To find the zero of a robot's tool axis, a fitter lines up a pointer on the turning flange with a fixed mark. This part is the fixed mark.
- Datum: underside of the reducer case's flange, on the tool axis; heights run downward.
- It shares two of the case's M6 screws, at 13 mm either side of the mark's centre line and 66.5 mm from the axis.
- The case's neck below that flange has a radius of 60 mm; the flange's is 72.5.
- The pointer is 15 mm wide, has a centre line of its own, and passes 24 mm below the datum. Its outer face is 64 mm from the axis.
- The mark is read from outside, and must survive knocks and cleaning.
- No load beyond the screws' clamping.
- 300 a year.

The pointer gives the mark its shape: a tongue 15 mm wide, so that the edges of both can be lined up by eye or with a straightedge. It is 23 mm high and ends 1 mm above the passing pointer. A shallow groove down its outer face, 0.4 mm deep, lines up with the pointer's centre line. The tongue's face stands 9 mm further out than the pointer's, so the eye must look squarely at them: 5 degrees aslant, it errs by 0.8 mm. A straightedge against the sides of both does not. It must be narrow, such as a 6 mm key held against the M6 heads: these leave only the tongue's last 2 mm free, and the pointer widens 29 mm below the datum.

The wings either side are only 15 mm high. The M6 heads on them end at 21 mm, still behind the tongue's tip. The block is 56 mm wide; its inner side stands 61 mm from the axis in the middle and bends back at the ends, at least 0.6 mm clear of the neck.

It is milled from flat bar of steel C45 and blackened, so the edges stay sharp. The groove is milled along the face with a 2 mm ball-nosed cutter, sunk 0.4 mm; a drill with its centre outside the metal would run off.

The part in FreeCAD (millimetres):

```python
"""Zero block."""

import math
import FreeCAD as App
import Part
from FreeCAD import Vector

CLEAR = {3: 3.4, 4: 4.5, 5: 5.5, 6: 6.6, 8: 9, 10: 11, 12: 13.5, 16: 17.5}


def polar(r, degrees):
    return r * math.cos(math.radians(degrees)), r * math.sin(math.radians(degrees))


def ring_of(r, count, first=0):
    return [polar(r, first + 360 * k / count) for k in range(count)]


CASE_HOLES = ring_of(66.5, 16, 11.25)

ZERO_HALF, ZERO_IN, ZERO_OUT, ZERO_WING, ZERO_TONGUE, ZERO_TONGUE_HALF = 28, 61, 73, 15, 23, 7.5
ZERO_TICK_AT = (0, -ZERO_OUT - 0.6)
ZERO_TICK = 2
ZERO_HOLES = [p for p in CASE_HOLES if p[1] < -ZERO_IN]


def zero_outline():
    corners = [(-ZERO_HALF, -ZERO_OUT + 4), (-ZERO_TONGUE_HALF, -ZERO_OUT), (ZERO_TONGUE_HALF, -ZERO_OUT), (ZERO_HALF, -ZERO_OUT + 4),
               (ZERO_HALF, -55), (ZERO_TONGUE_HALF, -ZERO_IN), (-ZERO_TONGUE_HALF, -ZERO_IN), (-ZERO_HALF, -55)]
    return Part.Face(Part.makePolygon([Vector(x, y, 0) for x, y in corners + corners[:1]]))


block = zero_outline().extrude(Vector(0, 0, ZERO_TONGUE))

# the four upright edges at the ends of the wings
ends = [e for e in block.Edges
        if abs(e.CenterOfMass.x) > ZERO_HALF - 0.01 and e.BoundBox.ZLength > 1]
block = block.makeFillet(2, ends)

tools = [Part.makeBox(40, 40, 20, Vector(side * (ZERO_TONGUE_HALF + 20) - 20, -ZERO_IN - 20, ZERO_WING))
         for side in (-1, 1)]
tools += [Part.makeCylinder(CLEAR[6] / 2, ZERO_WING + 2, Vector(x, y, -1)) for x, y in ZERO_HOLES]
tools.append(Part.makeCylinder(ZERO_TICK / 2, ZERO_TONGUE + 2, Vector(*ZERO_TICK_AT, -1)))
for tool in tools:
    block = block.cut(tool)

result = block.removeSplitter()
Part.show(result)
```
